- Carries the pneumatic and electric modules in the turning head of a panel gantry; twelve a year.
- Datum: the middle of the valve terminal, x along the head.
- Two steel tubes, 60 mm square, run along x with their centres at y = ±165. Each has M4 threads in its underside at x = ±100.
- Valve terminal: 200 x 110 mm, 1.7 kg, M5 threads in its base at x = ±85, y = ±40.
- Two input modules: 165 x 60 mm and 0.4 kg each, centred at x = -37, y = ±95. Each takes two M4 screws from above, 148 mm apart along x, which reach 5 mm below the module.
- All modules stand between the tubes, with their sockets facing up.
- The head starts and stops at up to 5 m/s². Wood dust.

Everything here is flat and light, so one sheet hung under the two tubes does the job. The modules stand on it between the tubes, and it can be taken off downward.

It is laser cut from 3 mm S235 with no bends. About 25 N of modules over a 330 mm span bend a sheet 240 mm wide by less than 0.2 mm. The thickness also gives the input modules' M4 screws four turns of thread, so they need no nuts.

The size follows from what it carries. At 370 mm across, the edge lies 20 mm outside the tube screws. At 240 mm along, it covers the input modules, whose far screws sit at x = -111.

The valve terminal has threads in its own base, so its four holes are plain 5.5 mm, screwed from below; the tube holes are 4.5 mm. Corners are rounded to 8 mm for the hands that reach past.

The model, in build123d:

```python
"""Valve plate."""

from build123d import *

CLEAR = {4: 4.5, 5: 5.5, 6: 6.6, 8: 9, 10: 11, 12: 13.5, 14: 16, 16: 17.5, 20: 24}
TUBE_Y = 165
VALVE_X = -475
VALVE_PLATE_L = 240
VALVE_PLATE_W = 370
IO_X = -512
IO_Y = 95
SHEET_T = 3
UP = (0, 0, 1)
DOWN = (0, 0, -1)
BACK = (0, 1, 0)
RIGHT = (1, 0, 0)
HANGING = (Align.CENTER, Align.CENTER, Align.MAX)


def pm(a, mid=0):
    return (mid - a, mid + a)


def frame(origin, z, x=None):
    """A place with its own z and x directions."""
    return Location(Plane(origin, x_dir=x or (BACK if z[0] else RIGHT), z_dir=z))


def grid(xs, ys, zs, way=UP, x=None):
    """Places at every x, y and z given; each looks along way."""
    xs, ys, zs = [v if isinstance(v, (tuple, list)) else [v] for v in (xs, ys, zs)]
    return [frame((a, b, c), way, x) for a in xs for b in ys for c in zs]


def on(parents, places):
    """Each of places, on each of parents."""
    return [a * b for a in (parents if isinstance(parents, list) else [parents]) for b in (places if isinstance(places, list) else [places])]


def lift(places, by):
    return on(places, Pos(0, 0, by))


VALVE_PLATE_X = pm(100)
VALVE_HOLES = grid(pm(85), pm(40), 0, DOWN)
IO_MODULES, IO_HOLES = grid(IO_X - VALVE_X, pm(IO_Y), 0), grid(pm(74), 0, 0)


def drill(places, d, depth):
    with Locations(places):
        Cylinder(d / 2, depth, align=HANGING, mode=Mode.SUBTRACT)


def pierce(places, d, t):
    """Holes through a plate that stands t high on places."""
    drill(lift(places, t), d, t)


def plate(length, width, t, radius, at=(0, 0, 0)):
    with BuildSketch(Plane(at)) as outline:
        RectangleRounded(length, width, radius)
    extrude(outline.sketch, t)


with BuildPart() as p:
    plate(VALVE_PLATE_L, VALVE_PLATE_W, SHEET_T, 8)
    pierce(grid(VALVE_PLATE_X, pm(TUBE_Y), 0), CLEAR[4], SHEET_T)
    drill(VALVE_HOLES, CLEAR[5], SHEET_T)
    pierce(on(IO_MODULES, IO_HOLES), 4, SHEET_T)

result = p.part
```
